The frame of a solar panel is made of four hollow, anodised aluminium rails, mitred at 45°. A hidden connector is needed to join two of them at each corner. The datum is the point where the inner faces of the chambers' outer walls meet.
- Each chamber is 7.3 mm wide. Ribs leave 15.8 mm of its height free.
- Drain openings start 58 mm along each chamber and must stay clear.
- After assembly, a punch drives each chamber's inner wall 0.9 mm inwards. The dent is deepest 20 mm from the datum and slopes out to nothing at 15.3 mm. It must lock the joint shut.
- Under test snow a corner passes about 870 N from front to back (5400 Pa on 0.16 m² of glass).
- The joint must conduct, so that one earth lug serves the whole frame.
- Assembly is by pushing only, with no loose fasteners.
- Outdoors for 30 years, −40 to 85 °C.
- Output: 4,000,000 a year.

The joint has to go in with a push and not come out, so both legs of this angle carry saw teeth. Their ramps face the way in and their steep faces look back at the corner. The tips stand 7.38 mm from the leg's back, 0.08 mm more than the chamber's width, so they bite into the wall and cut through its anodising to make contact.

Between the teeth a leg is 6.4 mm thick. That leaves 0.9 mm for the punched wall, which lands behind the steep face 20 mm from the corner and holds the mitre shut even if the bite of the teeth varies.

The outline is the same through the whole height, so I saw keys from an extruded 6063-T6 bar. At 15.6 mm high they have 0.2 mm of play between the ribs. Direct shear is low: 870 N / (6.4 × 15.6 mm²) = 8.7 MPa. The legs are 31 mm long, well short of the drains, and their ends are bevelled to find the chamber.

CAD program (OpenSCAD, mm):

```openscad
// Corner key.

$fn = 96;

CHAMBER_W = 10.5;
WALL = 1.8;
INNER_WALL = 1.4;
KEY_ROOM = CHAMBER_W - WALL - INNER_WALL;
KEY_LEG = 31;
KEY_BACK = 6.4;
KEY_H = 15.6;
KEY_TIGHT = 0.08;
TEETH = 4;
TOOTH_PITCH = 5.5;
TOOTH_LAND = 0.4;

// An angle whose saw teeth bite into the chambers' inner walls.
module key_outline() {
    tip = KEY_ROOM + KEY_TIGHT;
    leg = [
        [KEY_LEG - 2, 0], [KEY_LEG, 1], [KEY_LEG, KEY_BACK],
        for (n = [1:TEETH])
            let (x = KEY_LEG - n * TOOTH_PITCH)
            each [[x + TOOTH_LAND, tip], [x, tip], [x, KEY_BACK]]
    ];
    polygon([
        [1, 0],
        each leg,
        [KEY_BACK, KEY_BACK],
        for (i = [len(leg) - 1:-1:0]) [leg[i][1], leg[i][0]],
        [0, 1]
    ]);
}

linear_extrude(height = KEY_H, center = true)
    key_outline();
```
